This end plate closes a servo motor's 59.5 mm square housing, locks the rear bearing and carries the encoder; 20,000 are needed a year. From the housing's rear face, rearward positive, it centres in a 55 mm bore and holds a 12 x 28 x 8 mm bearing from -2.5 to +5.5 mm, whose 30.8 x 0.85 mm snap ring starts at +3.3 mm and which a plate clamps from behind; the load is 88 N radially and 158 N axially. Seen from behind, anticlockwise from the right, M2.5 screws stand at radius 30.2 mm (four from 29.5°, into the housing), 29.3 (four from 58°, cover), 19 (three from 90°, clamp plate) and 18.7 (three from 30°, encoder frame), with a 2 mm dowel, 2.5 mm proud, at radius 29.9 and 247°, a 1.8 x 1.2 mm frame peg at radius 18.7 and 0°, a 44 mm frame and cover ribs spanning 47.3 mm to centre, and 10 mm kept free round mounting screws at radius 35 (four from 45°).

The bearing, housing, encoder and cover must share one axis, so their seats are turned on a single piece. At 20,000 a year it is die cast in A380 with turning stock, and its outer edge has 2° of draft.

- A 54.97 mm spigot enters the bore by 2.5 mm.
- The bearing seat is 28.012 mm and ends at +3.3 mm in a 33 mm recess, which leaves room to spread the snap ring. That shoulder stops the bearing moving forward.
- The floor is at 5.3 mm, so the bearing stands 0.2 mm proud and the plate clamps the bearing, not the shield.
- One ring, 44.3 mm inside and 47 mm outside, centres the frame within it and the cover around it.
- Six cored pockets in the front face keep the wall even. The 6 mm ribs between them fall at 30°, 90° and so on, under all six inner screws.
- The corners are cut back with a 5.5 mm radius, which clears the mounting screws.

The model, in CadQuery:

```python
"""Rear shield."""

import math
import cadquery as cq

LEAD_IN = 0.4
CAST_DRAFT = 2
CORE_DRAFT = 4.5
M25_CLEAR = 2.9
REAR_BEARING = (12, 28, 8)
SEAT_PLAY = 0.012  # the bearing seat is bored to about the middle of H7
GROOVE_FROM = 1.35
SNAP_RING_T = 0.85
FLANGE_T = 6.5
SPIGOT_D, SPIGOT_L = 54.97, 2.5
HOUSING_W, HOUSING_L = 59.5, 67.5
RELIEF_AT, RELIEF_R, HOUSING_EDGE_R = 19.2, 5.5, 1
DOWEL_R = 29.9
DOWEL_ANGLE = 247
SHIELD_AT, SHIELD_T = FLANGE_T + HOUSING_L, 5
SHIELD_SCREW_R = 30.2
SHIELD_SCREW_ANGLE = 29.5
COUNTERBORE_D, COUNTERBORE_DEPTH = 4.8, 2.7  # for M2.5 socket heads
REAR_BEARING_AT = SHIELD_AT - SPIGOT_L
REAR_BEARING_END = REAR_BEARING_AT + REAR_BEARING[2]
SNAP_RING_AT, SNAP_RECESS_D = REAR_BEARING_END - GROOVE_FROM - SNAP_RING_T, 33  # room to spread the ring
BEARING_PROUD = 0.2  # the outer ring stands out of its seat, so the retainer clamps it against its snap ring
SHIELD_FLOOR = REAR_BEARING_END - BEARING_PROUD - SHIELD_AT
NEST_OD, NEST_ID, NEST_H = 47, 44.3, 3.1  # ring that centres the encoder inside and its cover outside
SHIELD_POCKET, SHIELD_POCKET_FLOOR = (17, 25, 6, 6), 2
DOWEL_HOLE, DOWEL_HOLE_DEPTH = 2.1, 3
RETAINER_SCREW_R = 19
RETAINER_SCREW_ANGLE = 90
ENCODER_SCREW_R = 18.7
ENCODER_SCREW_ANGLE = 30
CLOCK_HOLE = 2.05
CLOCK_HOLE_DEPTH = 1.6
COVER_SCREW_R = 29.3
COVER_SCREW_ANGLE = 58


def polar(radius, angle):
    return radius * math.cos(math.radians(angle)), radius * math.sin(math.radians(angle))


def circle_of(radius, count, start=0):
    return [polar(radius, start + 360 * k / count) for k in range(count)]


def slope(angle):
    return math.tan(math.radians(angle))


def revolved(points):
    """A round piece about Z, from (radius, z) corners."""
    return cq.Workplane("XZ").polyline(points).close().revolve(360, (0, 0, 0), (0, 1, 0))


def level(z, sketch):
    return sketch.moved(cq.Location((0, 0, z)))


def housing_outline(inset=0):
    s, r = HOUSING_W / 2 - inset, RELIEF_AT - inset
    corners = [(s, r), (r, r), (r, s), (-r, s), (-r, r), (-s, r), (-s, -r), (-r, -r), (-r, -s), (r, -s), (r, -r), (s, -r)]
    reliefs = cq.selectors.BoxSelector((-r - 0.1, -r - 0.1, -1), (r + 0.1, r + 0.1, 1))
    return (
        cq.Sketch()
        .polygon(corners + corners[:1])
        .vertices("<X or >X or <Y or >Y")
        .fillet(HOUSING_EDGE_R - inset)
        .reset()
        .vertices(reliefs)
        .fillet(RELIEF_R + inset)
        .reset()
    )


def pocket_outline(inner, outer, rib, count, inset=0):
    inner, outer = inner + inset, outer - inset
    inner_angle, outer_angle = [180 / count - math.degrees(math.asin((rib / 2 + inset) / r)) for r in (inner, outer)]
    a, b = polar(inner, -inner_angle), polar(outer, -outer_angle)
    c, d = polar(outer, outer_angle), polar(inner, inner_angle)
    return (
        cq.Sketch()
        .segment(a, b)
        .arc(b, (outer, 0), c)
        .segment(c, d)
        .arc(d, (inner, 0), a)
        .assemble()
        .vertices()
        .fillet(1.6 - inset)
        .reset()
    )


def cored_pocket(inner, outer, rib, count, floor, top):
    """One drafted pocket of a casting, between two ribs, from its mouth up to its floor."""
    mouth = pocket_outline(inner, outer, rib, count)
    bottom = pocket_outline(inner, outer, rib, count, (floor - top) * slope(CORE_DRAFT))
    return (
        cq.Workplane()
        .placeSketch(level(top, mouth), level(floor, bottom))
        .loft(ruled=True)
        .faces(">Z")
        .edges()
        .fillet(0.8)
    )


SHIELD_SCREWS = circle_of(SHIELD_SCREW_R, 4, SHIELD_SCREW_ANGLE)
COVER_SCREWS = circle_of(COVER_SCREW_R, 4, COVER_SCREW_ANGLE)
RETAINER_SCREWS = circle_of(RETAINER_SCREW_R, 3, RETAINER_SCREW_ANGLE)
ENCODER_SCREWS = circle_of(ENCODER_SCREW_R, 3, ENCODER_SCREW_ANGLE)
PEGS = circle_of(ENCODER_SCREW_R, 2)
DOWEL = polar(DOWEL_R, DOWEL_ANGLE)


def shield_plate():
    back = housing_outline(SHIELD_T * slope(CAST_DRAFT))
    return cq.Workplane().placeSketch(housing_outline(), level(SHIELD_T, back)).loft(ruled=True)


def shield_pockets():
    pocket = cored_pocket(*SHIELD_POCKET, SHIELD_POCKET_FLOOR, -SPIGOT_L - 0.6)
    return [pocket.rotate((0, 0, 0), (0, 0, 1), 360 * k / SHIELD_POCKET[3]) for k in range(SHIELD_POCKET[3])]


spigot, seat, shoulder, nest = SPIGOT_D / 2, (REAR_BEARING[1] + SEAT_PLAY) / 2, SNAP_RING_AT - SHIELD_AT, SHIELD_FLOOR + NEST_H
face = -SPIGOT_L

shield = shield_plate()
shield = shield.union(revolved([(0, face), (spigot - LEAD_IN, face), (spigot, face + LEAD_IN), (spigot, 1), (NEST_OD / 2, 1),
                                (NEST_OD / 2, nest - LEAD_IN), (NEST_OD / 2 - LEAD_IN, nest), (0, nest)]))
shield = shield.cut(revolved([(0, face), (seat + LEAD_IN, face), (seat, face + LEAD_IN), (seat, shoulder), (SNAP_RECESS_D / 2, shoulder), (SNAP_RECESS_D / 2, SHIELD_FLOOR),
                              (NEST_ID / 2, SHIELD_FLOOR), (NEST_ID / 2, nest - 0.3), (NEST_ID / 2 + 0.3, nest), (0, nest)]))
for pocket in shield_pockets():
    shield = shield.cut(pocket)

shield = (
    shield.copyWorkplane(cq.Workplane("XY", origin=(0, 0, SHIELD_T)))
    .pushPoints(SHIELD_SCREWS)
    .cboreHole(M25_CLEAR, COUNTERBORE_D, COUNTERBORE_DEPTH)
)
shield = (
    shield.copyWorkplane(cq.Workplane("XY", origin=(0, 0, nest)))
    .pushPoints(COVER_SCREWS + ENCODER_SCREWS + RETAINER_SCREWS)
    .hole(2.5)
)
shield = (
    shield.copyWorkplane(cq.Workplane("XY", origin=(0, 0, SHIELD_FLOOR)))
    .pushPoints(PEGS[:1])
    .hole(CLOCK_HOLE, CLOCK_HOLE_DEPTH)
)
shield = shield.cut(cq.Workplane("XY").moveTo(*DOWEL).circle(DOWEL_HOLE / 2).extrude(DOWEL_HOLE_DEPTH))

result = shield
```
